In a two-jaw gripper one crank is turned by a servo and drives this one through teeth, so that both jaws move alike; two are needed a year. From this crank's pivot, the driving gear's centre lies 36 mm to the side, its teeth are module 2, 20°, 18 to the full circle, and one of them stands on the line of centres when both arms point 50° outward from straight down; the arm swings from 5° to 78° and carries the finger on a 4 mm pin at 42 mm radius, to match a parallel guide link. The pivot is a plastic bush, 7.95 mm outside, with a 4.8 mm barrel under its collar and 0.4 mm of end play, so that the collar stands 4.8 to 5.2 mm above the shoulder below, the drive brings 0.25 N m, and some play between the teeth does no harm.

Gear and arm lie in one plane, so I cut both as one piece from 4.76 mm 6061 plate, which just fits the bush's 4.8 mm; a plate that comes out thicker only lifts the bush, up to 5.2 mm. At two a year and with play allowed, laser-cut teeth will do; I take 0.3 mm of backlash for the cutter's error.

The tooth force is 0.25/0.018 = 14 N, which gives less than 10 MPa at the root, even at the tooth's tip. Seven teeth are enough: they cover the 73° swing with about one tooth to spare at each end. They are set so that a gap stands on the line of centres at 50°.

The arm is 9 mm wide and ends in an 11 mm eye. A laser hole is too rough for a bearing, so the pin's hole is drilled to 4.1 mm and the pivot's is reamed to 8 mm. The crank is anodised black.

The model, in CadQuery:

```python
"""Idler crank."""

import math
import cadquery as cq

MODULE, TEETH, BACKLASH, GEAR_T = 2, 18, 0.3, 4.76
CRANK, CRANK_W, CRANK_EYE = 42, 9, 11
CRANK_POSE = 50
PIN_HOLE = 4.1
JOURNAL_HOLE = 8
CRANK_PIN = (CRANK * math.sin(math.radians(CRANK_POSE)), -CRANK * math.cos(math.radians(CRANK_POSE)))


def polar(radius, angle):
    return radius * math.cos(math.radians(angle)), radius * math.sin(math.radians(angle))


def toothed_sector(middles):
    """Involute teeth of 20 degrees, their middles at the given angles, on a root circle."""
    pitch = MODULE * TEETH / 2
    base, root, tip = pitch * math.cos(math.radians(20)), pitch - 1.25 * MODULE, pitch + MODULE

    def involute(r):
        a = math.acos(base / r)
        return math.degrees(math.tan(a) - a)

    def half(r):
        return math.degrees((math.pi * MODULE - BACKLASH) / 4 / pitch) + involute(pitch) - involute(max(r, base))

    sector = cq.Workplane("XY").circle(root).extrude(GEAR_T)
    for a in middles:
        tooth = (
            cq.Workplane("XY")
            .moveTo(*polar(root - 1, a - half(base)))
            .lineTo(*polar(base, a - half(base)))
            .threePointArc(polar(pitch + 0.3, a - half(pitch + 0.3)), polar(tip, a - half(tip)))
            .lineTo(*polar(tip, a + half(tip)))
            .threePointArc(polar(pitch + 0.3, a + half(pitch + 0.3)), polar(base, a + half(base)))
            .lineTo(*polar(root - 1, a + half(base)))
            .close()
            .extrude(GEAR_T)
        )
        sector = sector.union(tooth)
    return sector


side = -1
middles = [-(k + 0.5) * 360 / TEETH for k in range(-3, 4)]

pin = (side * CRANK_PIN[0], CRANK_PIN[1])
arm = (
    cq.Workplane("XY")
    .center(pin[0] / 2, pin[1] / 2)
    .slot2D(CRANK + CRANK_W, CRANK_W, math.degrees(math.atan2(pin[1], pin[0])))
    .extrude(GEAR_T)
)
eye = cq.Workplane("XY").moveTo(*pin).circle(CRANK_EYE / 2).extrude(GEAR_T)
holes = (
    cq.Workplane("XY")
    .circle(JOURNAL_HOLE / 2)
    .moveTo(*pin)
    .circle(PIN_HOLE / 2)
    .extrude(GEAR_T)
)

result = toothed_sector(middles).union(arm).union(eye).cut(holes)
```
